A cleaning robot's battery pack must not rattle in its bay. Please design the piece that takes up the play above it.

The pack measures 37 x 68 mm in plan, weighs 200 g and rests on ribs underneath. Its long edges are rounded, so its top is flat over a width of 18.6 mm. The bay is 38 x 70 mm at its flat roof, which lies 2 mm above the pack. Take the middle of the bay as datum. The pack's plug comes up through a window in the roof, 22 mm wide and 7.6 mm long, centred 30.9 mm to the rear; keep clear of it. The roof's edges are rounded by about 1.5 mm.

Knocks reach about 10 g. The pack is pushed in from below and has to come out again for replacement. The piece is glued to the bay's roof beforehand and stays there. It is dry in there, up to 45 °C while charging. We need 60,000 a year.

The piece has to fill a 2 mm gap with a steady, light push and let the pack go again. Soft foam does this and forgives the spread in pack height, which a moulded rib would not.

I cut it 3 mm thick, so the gap squeezes it by a third. At 10 g the pack pushes with 0.2 × 98 = 20 N. Over the pack's flat top, 18.6 x 44 mm, that is 24 kPa, gentle enough not to dent the cells' wrapping.

The width of 31 mm stays 3.5 mm inside the bay's walls, clear of the rounded edges. The length of 44 mm ends 22 mm from the middle, and the plug's window starts at 27 mm. Being symmetrical, the pad can't be laid in the wrong way round.

It is die-cut from sheet. The corners have a 2 mm radius.

CAD program (FreeCAD, mm):

```python
"""Battery foam."""

import FreeCAD as App
import Part
from FreeCAD import Vector

PACK = (37, 68, 37)


def rounded_box(length, width, height, radius):
    """A box centred on the z axis, standing on z = 0, with its upright edges rounded."""
    box = Part.makeBox(length, width, height, Vector(-length / 2, -width / 2, 0))
    upright = [e for e in box.Edges if abs(e.BoundBox.ZLength - height) < 0.01]
    return box.makeFillet(radius, upright)


foam = rounded_box(PACK[0] - 6, PACK[1] - 24, 3, 2)

result = foam
Part.show(result)
```
